The rubber of a suction cup for glass panes. It belongs permanently to an aluminium plate, 222 mm across and 15 mm thick, whose glass-side face sits 12 mm from the glass as the lip touches. The plate's rim has a groove, 3 x 3 mm, at half its thickness. Two M8 threads for the cup's screws go right through the plate, 46.5 mm to either side of the centre across the arm, and the rubber must close them on the glass side.

Air leaves through a 13 mm port in the plate, 56 mm from the centre along the arm and 66 mm across it. On half of the cups the port lies on the other hand, and we want one rubber for all.

At -60 kPa the cup must press with at least 3.9 kN. At -70 kPa it must hold 981 N sideways on upright glass, with the plate never touching the pane. Neighbouring cups stand 350 mm apart. Outdoor use, clean dry glass, 1,200 pieces a year.

Pressing with 3.9 kN at -60 kPa takes a sealed circle of 288 mm. I make the cup 300 mm across, with a 4 mm flat on the lip that seals at 292 mm and gives 4.0 kN.

The rubber is peroxide-cured EPDM, transfer-moulded straight on to the plate, whose glass side and rim first get a primer and a bonding agent for EPDM. It bonds to the metal and also fills the rim's groove, so a failing bond can't let it peel off.

NBR stands ozone and sunlight badly: outdoors the bent skirt would crack and leak. EPDM stands both, and clean dry glass brings no oil that would harm it.

A thin skirt slopes from the plate to a 2 mm lip and follows the glass. Behind it, a 4 mm web covers the plate and closes both threads, which pins in the mould keep free of rubber. Four rings, each 10 mm wide and 3 mm high, take the load once the lip has folded by 5 mm. They press on the glass at about 0.35 MPa, give the friction and keep the metal away.

Closed rings would trap air, so three channels, 5 mm wide, cross them all. Four 16 mm windows, mirrored about both axes and between two rings, suit a port of either hand.

The model, in CadQuery:

```python
"""Cup seal."""
# Peroxide-cured EPDM, moulded on to the plate over a primer and a bonding agent

import cadquery as cq

CUP_D, CUP_PLATE_D = 300, 222
CUP_BACK, CUP_PLATE_T, CUP_KEY = 27, 15, 3  # the rubber keys into a groove in the rim
CUP_WEB, CUP_LIP, CUP_WINDOW_D = 4, 2, 16
TREAD_RADII, TREAD_W, TREAD_H = (22, 44, 66, 104), 10, 3  # friction rings that bear on the glass
CUP_PORT = (-56, 66)


def cup_key(z):
    """Section of the groove in the plate's rim, and of the rubber that fills it."""
    return (
        cq.Workplane("XZ")
        .center(CUP_PLATE_D / 2 - CUP_KEY / 2, z)
        .rect(CUP_KEY, CUP_KEY)
        .center(-(CUP_PLATE_D / 2 - CUP_KEY / 2), -z)
    )


def cup_face():
    """Half section of the seal's glass side, from the rim to the axis."""
    rim, heel, seat = CUP_D / 2, CUP_PLATE_D / 2, CUP_BACK - CUP_PLATE_T
    return [(rim, 0), (rim - 2 * CUP_LIP, 0), (heel + seat, seat), (heel + 2 * CUP_WEB, seat),
            (heel + CUP_WEB, seat - CUP_WEB), (0, seat - CUP_WEB)]


heel, seat = CUP_PLATE_D / 2, CUP_BACK - CUP_PLATE_T
back = [(0, seat), (heel, seat), (heel, CUP_BACK), (heel + CUP_LIP, CUP_BACK), (CUP_D / 2, CUP_LIP)]
seal = cq.Workplane("XZ").polyline(back + cup_face()).close().revolve(360, (0, 0, 0), (0, 1, 0))
seal = seal.union(cup_key(seat + CUP_PLATE_T / 2).revolve(360, (0, 0, 0), (0, 1, 0)))

treads = cq.Sketch()
for radius in reversed(TREAD_RADII):
    treads = treads.circle(radius + TREAD_W / 2).circle(radius - TREAD_W / 2, mode="s")
for angle in (0, 60, 120):  # air channels
    treads = treads.rect(CUP_PLATE_D, TREAD_W / 2, angle=angle, mode="s")
seal = seal.union(
    cq.Workplane("XY").workplane(offset=seat - CUP_WEB).placeSketch(treads).extrude(-TREAD_H)
)

seal = seal.cut(
    cq.Workplane("XY")
    .rarray(2 * abs(CUP_PORT[0]), 2 * CUP_PORT[1], 2, 2)  # one seal suits ports of either hand
    .circle(CUP_WINDOW_D / 2)
    .extrude(CUP_BACK)
)

result = seal
```
